- Lower half of the sensor housing on top of a tractor's roll bar.
- Datum: middle of the flat bracket under it; x back, y across, z up and square to the bracket. The bracket leans 10° back with the roll bar, so its rear edge is the lower one.
- Bracket: M5 screws from below at (±80, ±110); cables rise through a 20 mm hole at (40, 80).
- Lid: 378 mm across by 270 mm, meets the body at z 40. Screws of 4.2 × 16 mm enter it from below at (±50, ±150).
- Two cameras with 16 mm threaded necks look forward and back on the centre line; each is held by a nut inside, 21 mm across flats and 5 mm thick.
- A satellite receiver, 26 mm tall, stands at y −110 on two screws 104 mm apart. It belongs close under the lid's roof, whose inside is at z 85.
- A beacon's neck hangs from the lid's middle to z 66.
- Sun, rain, vibration.
- 100 a year.

100 a year do not pay for a mould, and nearly every fitting wants a post or a pocket of its own. So I print the body from PA12 powder, with a 4 mm floor and walls of about 3 mm.

The sides flare upward but stay 8 mm inside the lid's edge, so rain drips off outside the joint at the back and sides. In front a plain edge would not do: with the roll bar's lean the lid's underside falls 1.4 mm from its edge to the joint, and water would run in along it. The lid still has such an edge, so I ask its designer to add a drip lip before the lid is made, 3 mm deep, along its front edge and front corners. The lip hangs in the 8 mm that the body leaves free, and ends at z 37, above the front camera.

The walls slope, so each camera gets a flat square to the bracket, 3 mm thick, for its nut to clamp; with the lean, the front camera looks 10° up and the rear one 10° down. The nut lies 9 mm deep in a pocket, and a socket for it is about 28 mm across: a pocket 26 mm high would hold the nut, but be 2 mm too low for the socket. So the pocket is 32 mm high, from z 6 to 38, and the block round it 36 mm, from the floor to the joint.

Four bosses take threaded inserts for the bracket's screws, as M5 would soon strip nylon. The lid's screws run up inside posts with a 9 mm bore; the last 6 mm of each post is clamped, and 10 mm of screw reach the lid.

Two posts that end at z 54 carry the receiver, whose top is then at z 80, 5 mm under the lid's roof and beside the beacon.

The model, in CadQuery:

```python
"""Pod body."""

import cadquery as cq

GROMMET = 20
CLEAR = {3: 3.4, 4: 4.5, 5: 5.5, 6: 6.6, 8: 9, 10: 11, 12: 13.5, 16: 17.5}  # clearance holes
SIDES = (-1, 1)  # left, right
POD = (378, 270)
POD_BODY = 40


def boss(d, z0, z1, points):
    return cq.Workplane("XY", origin=(0, 0, z0)).pushPoints(points).circle(d / 2).extrude(z1 - z0)


POD_SCREWS = [(a * 80, b * 110) for a in SIDES for b in SIDES]
LID_SCREWS = [(a * 50, b * 150) for a in SIDES for b in SIDES]
POD_GLAND = (40, 80)


def pod_plan(z, inset):
    w, d = POD[0] / 2 - inset, POD[1] / 2 - inset
    cut = 46 - 0.59 * inset
    half = [(d - cut, -w), (d, cut - w), (d, w - cut), (d - cut, w)]
    points = [*half, *[(-x, y) for x, y in reversed(half)], half[0]]
    plan = cq.Sketch().polygon(points).vertices().fillet(12)
    return plan.moved(cq.Location(cq.Vector(0, 0, z)))


POD_CAMERAS = [(s, s * (POD[1] / 2 - 12), POD_BODY / 2 + 2) for s in SIDES]  # side, x, z
RECEIVER_SCREWS = [(s * 52, 0) for s in SIDES]
RECEIVER_AT = (0, -110, 54)  # beside the beacon and close under the lid, with a free sky
RECEIVER_POSTS = [(RECEIVER_AT[0] + x, RECEIVER_AT[1] + y) for x, y in RECEIVER_SCREWS]

pod = cq.Workplane("XY").placeSketch(pod_plan(0, 20), pod_plan(POD_BODY, 8)).loft(ruled=True)
pod = pod.cut(cq.Workplane("XY").placeSketch(pod_plan(4, 22), pod_plan(POD_BODY, 11)).loft(ruled=True))

for s, x, z in POD_CAMERAS:
    pod = (
        pod.union(cq.Workplane("XY", origin=(x - s * 3, 0, z)).box(12, 44, 36))
        # lets a socket reach the camera's nut
        .cut(cq.Workplane("XY", origin=(x - s * 15, 0, z)).box(30, 36, 32))
        .cut(cq.Workplane("YZ", origin=(x, 0, z)).circle(16.3 / 2).extrude(6, both=True))
    )

pod = (
    pod.union(boss(13, 2, 16, POD_SCREWS))
    .union(boss(13, 2, RECEIVER_AT[2], RECEIVER_POSTS))
    .cut(boss(6, 0, 16, POD_SCREWS))  # seats of threaded inserts
    .cut(boss(3.2, RECEIVER_AT[2] - 12, RECEIVER_AT[2], RECEIVER_POSTS))
    .union(boss(14, 2, POD_BODY, LID_SCREWS))
    .cut(boss(CLEAR[4], 0, POD_BODY, LID_SCREWS))
    .cut(boss(9, 0, POD_BODY - 6, LID_SCREWS))
    .cut(boss(GROMMET, 0, 5, [POD_GLAND]))
)

result = pod
```
